Under the belly of a small quadcopter, nine M3 button-head screws (head 5.7 mm across and 1.65 mm high) clamp a soft laminate plate, and each needs a washer that spreads its pressure and shields the head from gravel. From the screw's axis the next screw is 12 mm away and the plate's edge 5.7 mm, with a 0.5 mm bevel; the craft lands on skids that reach 4.3 mm below the plate. The yearly need is 2,250.

A bare head presses on about 17 mm² of laminate. A 9 mm washer with a 3.2 mm bore gives 56 mm², three times as much. It still stays on the flat inside the plate's bevel and leaves 3 mm to its neighbour.

To shield the head, the washer is a cup. A 5.9 mm recess takes the 5.7 mm head down to a 1 mm floor, and the wall rises to 2.6 mm, so the head is almost flush. That leaves 1.7 mm to the ground when the craft stands on its skids.

The outside tapers from 9 mm to 7 mm above a 0.8 mm rim, so a stone or a kerb slides off instead of catching a square edge.

It is round throughout, so it is turned from 6061-T6 bar, tumbled to take off the burrs and anodised.

The part in build123d (millimetres):

```python
"""Dress washer. z = 0 is the face against the plate's underside; z points down to the ground, so the cup is drawn upside down."""

import math
from build123d import *

M3_CLEAR = 3.2
DRESS_D, DRESS_TOP_D, DRESS_H, DRESS_RIM, DRESS_FLOOR, DRESS_BORE = 9, 7, 2.6, 0.8, 1, 5.9


def outline(corners, plane=Plane.XY):
    """A face from corners (x, y, radius), each rounded by a tangent arc."""
    points, turns = [Vector(x, y) for x, y, _ in corners], []
    for k, (here, (_, _, radius)) in enumerate(zip(points, corners)):
        back, on = (points[k - 1] - here).normalized(), (points[(k + 1) % len(points)] - here).normalized()
        half = math.radians(back.get_angle(on)) / 2
        if abs(half - math.pi / 2) > 1e-6:
            reach = radius / math.tan(half)
            turns.append((here + back * reach, here + (back + on).normalized() * radius * (1 / math.sin(half) - 1), here + on * reach))
    edges = []
    for (a, b, c), (after, _, _) in zip(turns, turns[1:] + turns[:1]):
        edges += [Edge.make_three_point_arc(a, b, c)] if (a - c).length > 1e-6 else []
        edges.append(Edge.make_line(c, after))
    face = Face(Wire(edges))
    return plane * (face if face.normal_at().Z > 0 else -face)


def section(points):
    """The half section (radius, z) of a round piece."""
    return outline([(*p, 0)[:3] for p in points], Plane.XZ)


with BuildPart() as washer:
    revolve(section([(M3_CLEAR / 2, 0), (DRESS_D / 2, 0), (DRESS_D / 2, DRESS_RIM), (DRESS_TOP_D / 2, DRESS_H),
                     (DRESS_BORE / 2, DRESS_H), (DRESS_BORE / 2, DRESS_FLOOR), (M3_CLEAR / 2, DRESS_FLOOR)]), Axis.Z)

result = washer.part
```
